All lines of a welding robot climb through the middle of its base gearbox. A fixed tube must keep them apart from the grease and the turning gears. Heights count from the floor of the base's gear well.

Requirements:
- The floor is 14 thick and has a hole 110 across, with a recess for a 2 mm O-ring at its mouth, and four M5 threads at a radius of 65.
- The reducer begins 20 above the floor.
- A gear sleeve with a bore of 115 spins round the tube.
- In the turret above, a lip seal 110 x 130 x 10 sits between heights 213 and 224. It is pushed on from above and turns 180 degrees each way at up to 115 deg/s. Above the seal, the turret's hole is 114 across.
- 19 lines pass: three of 24 mm, two of 12, seven of 11 and seven of 7. They must not chafe.

The seal and the sleeve set the outside at 110 mm, which leaves 2.5 mm of air to the sleeve and 2 to the turret's hole. A wall of 6 gives a bore of 98. The lines fill about 2,500 of its 7,500 mm², so they can be threaded and can shift as the turret turns.

I turn it from drawn C45 tube. A flange 144 across and 5 thick takes the four screws and, with their heads, stays under the reducer. Below it an 18 mm spigot centres the tube in the floor, and the flange squeezes the O-ring.

The seal always rubs at one height, so that track is induction-hardened and ground. The full diameter runs on to 232, past the seal. From there the tube tapers to 104 over 10 mm, so the lip opens gently when the turret comes down. Both mouths are rounded inside, 4 mm below and 2.5 above, for the cables.

The part in build123d (millimetres):

```python
"""J1 cable tube."""

import math
from typing import NamedTuple
from build123d import *

GROUND = Location()
LEAD = 0.8  # lead-in chamfer of holes that ask for one; none here does
PLAY = 0.04  # four times this comes off the spigot's diameter
CLEARANCE = {3: 3.4, 4: 4.5, 5: 5.5, 6: 6.6, 8: 9, 10: 11, 12: 13.5, 16: 17.5}


def polar(r, angle):
    return r * math.cos(math.radians(angle)), r * math.sin(math.radians(angle))


def circle(r, count, start=0):
    return [polar(r, start + 360 * k / count) for k in range(count)]


def on(place, spots, z=0):
    return [place * Pos(x, y, z) for x, y in spots]


def outline(corners):
    """A face from corners (x, y) or (x, y, radius)."""
    edges, ends = [], []
    for k, corner in enumerate(corners):
        before, here, after = (Vector(*c[:2]) for c in (corners[k - 1], corner, corners[(k + 1) % len(corners)]))
        if len(corner) < 3 or not corner[2]:
            ends.append((here, here))
            continue
        a, b = (before - here).normalized(), (after - here).normalized()
        half = math.radians(a.get_angle(b)) / 2
        run = corner[2] / math.tan(half)
        ends.append((here + a * run, here + b * run))
        edges.append(Edge.make_three_point_arc(ends[-1][0], here + (a + b).normalized() * corner[2] * (1 / math.sin(half) - 1), ends[-1][1]))
    edges += [Edge.make_line(p[1], q[0]) for p, q in zip(ends, ends[1:] + ends[:1]) if (p[1] - q[0]).length > 1e-6]
    face = Face(Wire(edges))
    return face if face.normal_at().Z > 0 else -face


def turned(profile, place=GROUND):
    """A profile of (r, z) corners revolved about z."""
    return Solid.revolve(outline(profile).moved(Location(Plane.XZ)), 360, Axis.Z).moved(place)


def cut(*tools):
    add(list(tools), mode=Mode.SUBTRACT)


class Bore(NamedTuple):
    """A drilled hole, into the work against its place's z: tapped, reamed or with a flat floor."""

    place: Location
    d: float
    depth: float
    tap: float = 0
    thread: float = 0
    pitch: float = 0
    flat: bool = False
    ream: bool = False
    above: float = 0  # how far the work may stand over the place
    lead: bool = False

    def solid(self):
        r, point = self.d / 2, 0 if self.flat else 0.3 * self.d
        outer = self.tap / 2 or r
        mouth = [(outer + LEAD, self.above), (outer, self.above - LEAD)] if self.lead else [(outer, self.above)]
        thread = [(outer, -self.thread), (r, -self.thread)] if self.tap else []
        return turned([(0, self.above), *mouth, *thread, (r, -self.depth), (0, -self.depth - point)], self.place)


def drilled(places, d, depth, **how):
    return [Bore(p, d, depth, **how) for p in places]


def machine(seats, bores):
    """Cuts milled seats, of which this tube has none, and holes."""
    for seat in seats:
        cut(seat.solid())
    cut(*(bore.solid() for bore in bores))


J1_TUBE_SCREWS = circle(65, 4, 45)


def revolved(profile):
    with BuildPart() as piece:
        with BuildSketch(Plane.XZ):
            add(outline(profile))
        revolve(axis=Axis.Z)
    return piece.part


J1_TUBE_FLANGE = (72, 5)  # radius, thick
J1_TUBE = [(49, -18, 4), (54, -18), (55 - 2 * PLAY, -16), (55 - 2 * PLAY, 0), (J1_TUBE_FLANGE[0], 0), J1_TUBE_FLANGE, (55, J1_TUBE_FLANGE[1]), (55, 232), (52, 242), (49, 242, 2.5)]
J1_TUBE_BORES = drilled(on(GROUND, J1_TUBE_SCREWS, J1_TUBE_FLANGE[1]), CLEARANCE[5], J1_TUBE_FLANGE[1] + 1)
profile = J1_TUBE
bores = J1_TUBE_BORES

with BuildPart() as piece:
    add(revolved(profile))
    machine([], bores)

result = piece.part
```
